A hand latch turns through 90 degrees on a stainless pivot screw, and this is the pivot's bearing in the front panel.

- Panel: aluminium, 3 mm thick, with an 8 mm hole.
- A plastic shield, nominally 3 mm thick but uneven, lies on the panel. It is cut away 12.8 mm wide round the hole.
- The latch's back face must run 5 mm in front of the panel and slide on this part.
- Pivot journal: 5.95 mm.
- Behind the panel, a wave washer between the pivot's head and the panel's back face provides friction. Nothing may lift it off the panel.
- Side load: up to 370 N, about 6 mm in front of the panel, when someone forces the open latch against its stop.
- Turned by hand a few times a day, with acid about. 80 a year.

Stainless on aluminium would gall and wear the thin panel oval, so the bush is phosphor bronze, pressed in at 8.03 mm.

Its 12 mm collar passes through the shield's cut-out and stands on the panel itself. The latch's 5 mm distance, and with it the washer's gap, then doesn't depend on the plastic. The sleeve is 2.9 mm long, 0.1 less than the panel, so it cannot lift the washer.

Collar and sleeve together give 7.6 mm of bearing length, with the bore's chamfer already taken off. At 370 N the mean pressure is 370 / (6 x 7.6) = 8 MPa. The load lies in front of the collar, so the front edge sees several times that, which bronze stands while the latch is at rest. The 6 mm bore leaves 0.05 mm for the journal before the bush is pressed in. The press fit's 0.03 mm then closes the thin sleeve's bore by about 0.02 mm, so about 0.03 mm is left there, which is still enough for a pivot turned by hand. Press seat and bore are turned in one chucking, to keep them concentric.

CAD program (FreeCAD, mm):

```python
"""Latch bush. Its collar stands on the panel, so the shield's thickness doesn't set the wave washer's gap"""

import FreeCAD as App
import Part
from FreeCAD import Vector

PANEL_T = 3
LINE = 21
LATCH_BACK = 16
BUSH_D = 8
BUSH_FLANGE_D = 12
BUSH_FLANGE_T = LINE - LATCH_BACK
EDGE = 0.3


def rims(body, *circles):
    """The round edges about z, each given as diameter and height."""
    rounds = [e for e in body.Edges if isinstance(e.Curve, Part.Circle)]
    return [e for e in rounds for d, z in circles if abs(2 * e.Curve.Radius - d) < 1e-4 and (e.Curve.Center - Vector(0, 0, z)).Length < 1e-4]


sleeve, length = BUSH_D + 0.03, PANEL_T - 0.1
bush = Part.makeCylinder(BUSH_FLANGE_D / 2, BUSH_FLANGE_T)
bush = bush.fuse(Part.makeCylinder(sleeve / 2, length, Vector(0, 0, -length)))
bush = bush.cut(Part.makeCylinder(6 / 2, length + BUSH_FLANGE_T + 2, Vector(0, 0, -length - 1))).removeSplitter()
bush = bush.makeChamfer(EDGE, rims(bush, (sleeve, -length), (6, -length), (BUSH_FLANGE_D, BUSH_FLANGE_T)))

result = bush
Part.show(result)
```
